The foot of a sewing machine is pressed down by a coil spring round its 5.96 mm bar, and a collar has to pass that force to the bar. A 3 mm dowel pin, 16 mm long, crosses collar and bar; its far end is where a lever lifts the foot. The spring, 8 mm outside and 6.4 mm inside, ends 3.5 mm above the pin's axis and pushes with 13 to 19 N. A moving cam passes 4.8 mm from the bar's axis. We need 1,000 a year, for a dry, lightly oiled place inside the head.

The cam leaves a radius of 4.8 mm and the spring needs a seat 8 mm across, so the collar is 8 mm in diameter and clears the cam by 0.8 mm. With a 6 mm bore the wall is 1 mm. That is thin, but 19 N is a small load.

The height is 7 mm with the 3 mm cross hole in the middle. This puts the spring's seat 3.5 mm above the pin and leaves 2 mm of metal above and below the hole. The hole is reamed right through, so the pin is held on both sides of the bar.

The upper edge is left sharp to give the wire the full width of the face; only the lower one is chamfered. It is turned and cross-drilled from free-cutting steel bar and left bare, as it is hidden and oiled.

The model, in CadQuery:

```python
"""Presser collar."""

import cadquery as cq

BAR = 6
COLLAR_HEIGHT = 7

collar = (
    cq.Workplane("XY")
    .cylinder(COLLAR_HEIGHT, 8 / 2)
    .faces("<Z")
    .edges()
    .chamfer(0.3)
    .faces(">Z")
    .workplane()
    .hole(BAR)
)
collar = collar.cut(cq.Workplane("YZ").circle(3 / 2).extrude(8, both=True))

result = collar
```
